- Body of a right-angle driven tool holder for a lathe turret: carries gears and spindle, and distributes coolant. 300 a year.
- Datum: vertical input axis and flat top, on which the head sits. A lid closes the gear room.
- Input gear: 33 mm across, underside 20.9 mm down.
- Pinion, 30 mm behind: 47 mm bearing, its shim seated 38.5 mm down.
- Spindle, 60 mm down: 42 mm nose bearing thrusts rearward at 4.5 mm behind the datum, tail bearing forward at 53 mm. The 43.6 mm bevel gear enters from above. The 42 mm collet nut reaches back under the head.
- Front cover 55 x 46 mm. Rear cover: 39 mm spigot, joint 55.5 mm behind.
- Coolant, 80 bar: enters 26.5 mm aside. Leaves to the rear cover (12 aside, 36 down) and, through a needle valve, to a 7 mm nozzle ball (4 ahead, 11.5 aside, 31.5 down).
- Cutting forces: 1,500 N across, 2,000 N along.
- Setters clock its swing from below.
- Room: 72 mm wide, 100 mm down.

Bearings, gears and 80 bar coolant share this body, so I mill it from a solid block of 42CrMo4 and stress-relieve it. A casting would save chips but needs a pattern, and one pore between drillings would leak.

The bearing bores and the rear face are cut in one set-up, which keeps the pinion square to the spindle. The nose bearing's cup sits in a 42 mm bore against a 38 mm one, a ledge 2 mm wide that takes the tool's thrust. The tail cup bears on the floor of the rear cover's seat.

The bevel gear goes in on edge down a 44 mm hole, with 0.4 mm to spare, into a 45 mm room.

Low down, the front face lies only 12 mm ahead of the input axis. Above, it slopes out at 28 degrees to 32 mm, so the nut can reach back under the head.

Coolant runs in straight drillings of 2.4 to 4 mm, which a drill can reach and a plug can close. A groove 12 mm wide and 4 mm deep along the underside has ground walls for the indicator.

CAD program (FreeCAD, mm):

```python
"""Housing.

The input axis is x = y = 0, and x runs rearward. Heights count up from the underside, so the flat top is at z = 89.
"""

import math

import FreeCAD as App
import Part
from FreeCAD import Vector

X, Y, Z = Vector(1, 0, 0), Vector(0, 1, 0), Vector(0, 0, 1)
GAP = 0.1
EDGE = 0.5
LEAD, LEAD_D = 0.7, 0.8  # 30 degree lead-in for bearings and seals: its length, and what it takes of the diameter
FINE_GLAND = 0.75
FINE_GLAND_W = 1.3
POINT = 0.18
WIDTH, FRONT, REAR, DECK, HEAD_T = 64, -12, 55.5, 89, 15
HALF, FACE = WIDTH / 2, DECK + HEAD_T
AXIS_Z = FACE - 75
CORNER, CORNER_ANGLE, FRONT_CHAMFER = 11, 30, 3
SLOPE_Z, SLOPE_ANGLE, SLOPE_CHAMFER = 63, 28, 1
SWEEP_X, SWEEP_R, SWEEP_ANGLE = 13.5, 160, 15  # curved reliefs along the lower edges
SWEEP_Y = SWEEP_R - HALF + 1
GROOVE_W, GROOVE_H = 12, 4  # reference groove for the indicator
NOSE_BEARING = (25, 42, 12, 12, 9)
PINION_BEARING = (25, 47, 16)
GREASE_PLUG = (8, 5, 0.6)
PINION_SHIM = (44.1, 46.9, 1)
SPUR_M = 1.5
SPUR_TEETH = 20
OFFSET = SPUR_M * SPUR_TEETH
HEEL = 22
PINION_SEAT = HEEL + EDGE
SPUR_AT = PINION_SEAT + PINION_BEARING[2]
GALLERY_D, GALLERY_X, GALLERY_Y, VALVE_X = 4, -2, 26.5, 5
HEAD_SCREWS = [(x, s * y) for x, y in ((-26, 22.5), (15, 26.5)) for s in (-1, 1)]
DOWEL_D = 5
DOWEL_SUNK = 6.5
DOWELS = [(-26, 0), (4, -26.5)]
LID_Z = DECK - GAP
LID_T = 6
LID_FLOOR = LID_Z - LID_T
LID_CORNERS = [(-20.5, 18.3, 18), (19.3, 23.1, 3.5), (20, 30.4, 3.5), (30, 30.4, 10), (REAR, 23.5, 0)]
PAD_R = (17.6, 23.7)  # round each shaft; the pad carries the O-ring, inside the screws
LID_SCREWS = [(x, s * y) for x, y in ((24, 26.6), (48, 20.5)) for s in (-1, 1)]
SPUR_ROOM_D = 34
COVER_W, COVER_H, COVER_R, COVER_X = 55, 46, 5.5, -13
COVER_SCREWS = [(y, z) for y in (-22, 22) for z in (-17, 17)]
FLANGE_T = 4
COVER_STEP = (39.6, 5)  # clears the bearing's cage
BEARING_X = COVER_X + COVER_STEP[1] + EDGE
POCKET_X = COVER_X + FLANGE_T
SPIGOT_D, SPIGOT_L = 39, 2.5  # seat of the rear cover, round the tail bearing
BACK_SCREWS = [(y, z) for y in (-16.5, 16.5) for z in (-17.5, 17.5)]
CROSSING = Vector(12, 24, 0)
STEM_PLAY = 0.04
NOZZLE = Vector(-4, 11.5, AXIS_Z + 28.5)
SOCKET, RETAINER_SOCKET = (7.2, 11.1), (9, 7.5)  # the ball bears on the feed's mouth
DIMPLE_D, DIMPLE_AT, CLAMP_SHIFT, CLAMP_L, CLAMP_POINT = 4.4, 4.4, 0.4, 10, 0.4
RETAINER_SHANK = RETAINER_SOCKET[0] - STEM_PLAY
CLAMP = NOZZLE + Vector(CLAMP_SHIFT - DIMPLE_AT, (RETAINER_SHANK - DIMPLE_D + CLAMP_POINT) / 2 + CLAMP_SHIFT + CLAMP_L, 0)
VALVE = Vector(VALVE_X, HALF, NOZZLE.z)
VALVE_BORE = (6, 6.5)
VALVE_THREAD = (5, 0.5)
VALVE_SEAT = (2.5, 15.5)
CUP_X = BEARING_X + NOSE_BEARING[2]
SPINDLE_ROOMS = {
    "front gland": (NOSE_BEARING[1] + 2 * FINE_GLAND_W, POCKET_X, POCKET_X + FINE_GLAND),
    "nose seat": (NOSE_BEARING[1], POCKET_X, CUP_X),
    "shoulder": (38, CUP_X, OFFSET),
    "bevel room": (45, 7, 36),
    "tail": (30, OFFSET, REAR),
    "spigot seat": (SPIGOT_D, REAR - SPIGOT_L, REAR),
    "rear gland": (SPIGOT_D + 2 * FINE_GLAND_W, REAR - FINE_GLAND, REAR),
}
UPRIGHT_ROOMS = [(OFFSET, PINION_BEARING[1], AXIS_Z + PINION_SEAT - PINION_SHIM[2]), (OFFSET, 44, AXIS_Z), (0, SPUR_ROOM_D, AXIS_Z + SPUR_AT)]
ELBOW, EXIT = Vector(40.5, 27.2, 51), Vector(REAR, CROSSING.x, AXIS_Z + CROSSING.y)
BRANCH, VALVE_INLET = Vector(VALVE_X, GALLERY_Y, DECK), VALVE - Y * 14
HOUSING_HOLES = {
    "grease holes": dict(places=[(22, y, 0) for y in (-16.5, 16.5)], along=Z, d=GREASE_PLUG[0], depth=25, countersink=9, reamed=True),
    "cover screws": dict(places=[(POCKET_X, y, AXIS_Z + z) for y, z in COVER_SCREWS], along=X, d=3.3, depth=9, thread=(4, 0.7, 7.9)),
    "rear screws": dict(places=[(REAR, y, AXIS_Z + z) for y, z in BACK_SCREWS], along=-X, d=3.3, depth=7.5, thread=(4, 0.7, 6.2)),
    "head screws": dict(places=[(x, y, DECK) for x, y in HEAD_SCREWS], along=-Z, d=4.2, depth=13.5, thread=(5, 0.8, 12)),
    "lid screws": dict(places=[(x, y, LID_FLOOR) for x, y in LID_SCREWS], along=-Z, d=2.5, depth=8.5, thread=(3, 0.5, 7)),
    "dowel holes": dict(places=[(x, y, DECK) for x, y in DOWELS], along=-Z, d=DOWEL_D, depth=DOWEL_SUNK + EDGE, reamed=True),
    "down gallery": dict(places=[(GALLERY_X, GALLERY_Y, DECK)], along=-Z, d=GALLERY_D, depth=DECK - ELBOW.z + 2),
    "rear gallery": dict(places=[(REAR, ELBOW.y, ELBOW.z)], along=-X, d=3, depth=REAR - GALLERY_X, seam=-90),
    "gallery plug": dict(places=[(REAR, ELBOW.y, ELBOW.z)], along=-X, d=3.3, depth=13.5, thread=(4, 0.7, 12.2), counterbore=(4.5, 7), seam=-90),
    "rear exit": dict(places=[EXIT + (EXIT - ELBOW).normalize() * 2], along=ELBOW - EXIT, d=3, depth=(EXIT - ELBOW).Length + 2),
    "valve": dict(places=[VALVE], along=-Y, d=4.5, depth=VALVE_SEAT[1] - 2 * POINT, thread=(*VALVE_THREAD, 12.3),
                  counterbore=VALVE_BORE, countersink=VALVE_BORE[0] + LEAD_D),
    "nozzle branch": dict(places=[BRANCH + (BRANCH - VALVE_INLET).normalize()], along=VALVE_INLET - BRANCH, d=2.5,
                          depth=(BRANCH - VALVE_INLET).Length + 1),
    "cross gallery": dict(places=[VALVE], along=-Y, d=VALVE_SEAT[0], depth=HALF - NOZZLE.y + 2.5),
    "nozzle feed": dict(places=[(FRONT + SOCKET[1], NOZZLE.y, NOZZLE.z)], along=X, d=2.4, depth=VALVE_X - FRONT - SOCKET[1], countersink=3.2),
    "clamp screw": dict(places=[(CLAMP.x, HALF, CLAMP.z)], along=-Y, d=3.3, depth=HALF - NOZZLE.y, thread=(4, 0.7, 18), counterbore=(4.5, 7)),
}


def polygon(points):
    return Part.Face(Part.makePolygon(points + points[:1]))


def spun(*points):
    """Revolves an outline of (diameter, z) about Z."""
    return polygon([Vector(d / 2, 0, z) for d, z in points]).revolve(Vector(0, 0, 0), Z, 360)


def drill(places, along, d, depth, thread=None, counterbore=None, countersink=None, reamed=False, seam=0):
    """Tools for a group of holes, with its point, thread, counterbore and countersink.

    The angle of the seam turns it into the mouth of a crossing hole, so that the wall stays one face.
    """
    steps = [step for step in (counterbore, thread and thread[::2], (d, depth)) if step]
    mouth = countersink or steps[0][0]
    wall, top = [(mouth, 0)] * bool(countersink), (mouth - steps[0][0]) / 2
    for step_d, step_depth in steps:
        wall, top = [*wall, (step_d, top), (step_d, step_depth)], step_depth
    tool = spun((0, -d), (mouth, -d), *wall, (0, depth + (0 if reamed else POINT * d)))
    turn = App.Rotation(Z, along) * App.Rotation(Z, seam)
    return [tool.transformed(App.Placement(Vector(place), turn).toMatrix()) for place in places]


def lead_in(d, mouth, along):
    return Part.makeCone((d + LEAD_D) / 2, d / 2, LEAD, mouth, along)


def plan(front, rear, nose=(CORNER, CORNER * math.tan(math.radians(CORNER_ANGLE)))):
    """Outline of head or housing from above, with its corners cut."""
    side = [(front, HALF - nose[1]), (front + nose[0], HALF), (rear - CORNER, HALF),
            (rear, HALF - CORNER * math.tan(math.radians(CORNER_ANGLE)))]
    return polygon([Vector(x, -y, 0) for x, y in side] + [Vector(x, y, 0) for x, y in side[::-1]])


def lid_plan(grow, corners=LID_CORNERS):
    """Outline of the lid, grown all round, with its corners rounded."""
    points = [Vector(x, -y, 0) for x, y, _ in corners] + [Vector(x, y, 0) for x, y, _ in corners[::-1]]
    radii = [r for _, _, r in corners + corners[::-1]]
    arcs = []
    for i, (point, radius) in enumerate(zip(points, radii)):
        before = (point - points[i - 1]).normalize()
        after = (points[(i + 1) % len(points)] - point).normalize()
        half_turn = before.getAngle(after) / 2
        to_centre = (after - before).normalize()
        # a hollow corner loses radius as the outline grows
        growth = grow if before.cross(after).z > 0 else -grow
        radius += growth
        tip = point - to_centre * (growth / math.cos(half_turn))
        reach = radius * math.tan(half_turn)
        middle = tip + to_centre * (radius / math.cos(half_turn) - radius)
        arcs.append((tip - before * reach, middle, tip + after * reach))
    edges = []
    for arc, following in zip(arcs, arcs[1:] + arcs[:1]):
        edges.append(Part.Arc(*arc).toShape())
        edges.append(Part.LineSegment(arc[2], following[0]).toShape())
    return Part.Face(Part.Wire(edges))


def pad_plan(grow=0):
    """Outline of the pad: a circle round each shaft, and their common tangents."""
    lean = math.asin((PAD_R[1] - PAD_R[0]) / OFFSET)
    small, large = [r + grow for r in PAD_R]
    (x1, y1), (x2, y2) = [(x - r * math.sin(lean), r * math.cos(lean)) for x, r in ((0, small), (OFFSET, large))]
    return Part.Face(Part.Wire([
        Part.LineSegment(Vector(x1, -y1, 0), Vector(x2, -y2, 0)).toShape(),
        Part.Arc(Vector(x2, -y2, 0), Vector(OFFSET + large, 0, 0), Vector(x2, y2, 0)).toShape(),
        Part.LineSegment(Vector(x2, y2, 0), Vector(x1, y1, 0)).toShape(),
        Part.Arc(Vector(x1, y1, 0), Vector(-small, 0, 0), Vector(x1, -y1, 0)).toShape(),
    ]))


def slope_z(x):
    """Height of the slope under the head at x."""
    return SLOPE_Z - (x - FRONT) * math.tan(math.radians(SLOPE_ANGLE))


housing = plan(-HALF, HALF).extrude(Z * DECK)
below = polygon([
    Vector(-WIDTH, -WIDTH, -DECK),
    Vector(WIDTH, -WIDTH, -DECK),
    Vector(WIDTH, -WIDTH, slope_z(WIDTH)),
    Vector(-WIDTH, -WIDTH, slope_z(-WIDTH)),
]).extrude(Y * (2 * WIDTH))
housing = housing.cut(below)
rim = [e for e in housing.Edges
       if e.BoundBox.XLength > GAP and all(abs(v.Z - slope_z(v.X)) < 0.001 for v in e.Vertexes)]
housing = housing.makeChamfer(SLOPE_CHAMFER, rim)
housing = housing.fuse(plan(FRONT, REAR, (FRONT_CHAMFER, FRONT_CHAMFER)).extrude(Z * DECK)).removeSplitter()
for side in (-1, 1):
    sweep = Part.makeCone(SWEEP_R, SWEEP_R + DECK * math.tan(math.radians(SWEEP_ANGLE)), DECK, Vector(SWEEP_X, side * SWEEP_Y, 0))
    housing = housing.common(sweep)
housing = housing.cut(Part.makeBox(3 * REAR, GROOVE_W, 2 * GROOVE_H, Vector(-1.5 * REAR, -GROOVE_W / 2, -GROOVE_H)))

pocket_w, pocket_h = COVER_W + 2 * GAP, COVER_H + 2 * GAP
pocket = Part.makeBox(POCKET_X - FRONT, pocket_w, pocket_h, Vector(FRONT, -pocket_w / 2, AXIS_Z - pocket_h / 2))
pocket = pocket.makeFillet(COVER_R + GAP, [e for e in pocket.Edges if e.BoundBox.XLength > 1])
housing = housing.cut(pocket)
for d, start, end in SPINDLE_ROOMS.values():
    housing = housing.cut(Part.makeCylinder(d / 2, end - start, Vector(start, 0, AXIS_Z), X))
housing = housing.cut(lead_in(NOSE_BEARING[1], Vector(POCKET_X + FINE_GLAND, 0, AXIS_Z), X))

housing = housing.cut(lid_plan(GAP).translated(Z * LID_FLOOR).extrude(Z * (DECK - LID_FLOOR)))
housing = housing.cut(pad_plan(FINE_GLAND_W).translated(Z * (LID_FLOOR - FINE_GLAND)).extrude(Z * FINE_GLAND))
for x, d, floor in UPRIGHT_ROOMS:
    # the seam faces the neighbouring room, where the wall is open
    room = Part.makeCylinder(d / 2, DECK - floor, Vector(x, 0, floor))
    room.rotate(Vector(x, 0, 0), Z, 180 if x else 0)
    housing = housing.cut(room)
housing = housing.cut(lead_in(PINION_BEARING[1], Vector(OFFSET, 0, LID_FLOOR - FINE_GLAND), -Z))

for d, depth in (RETAINER_SOCKET, SOCKET):
    housing = housing.cut(Part.makeCylinder(d / 2, depth, Vector(FRONT, NOZZLE.y, NOZZLE.z), X))
for holes in HOUSING_HOLES.values():
    for tool in drill(**holes):
        housing = housing.cut(tool)

result = housing
Part.show(result)
```
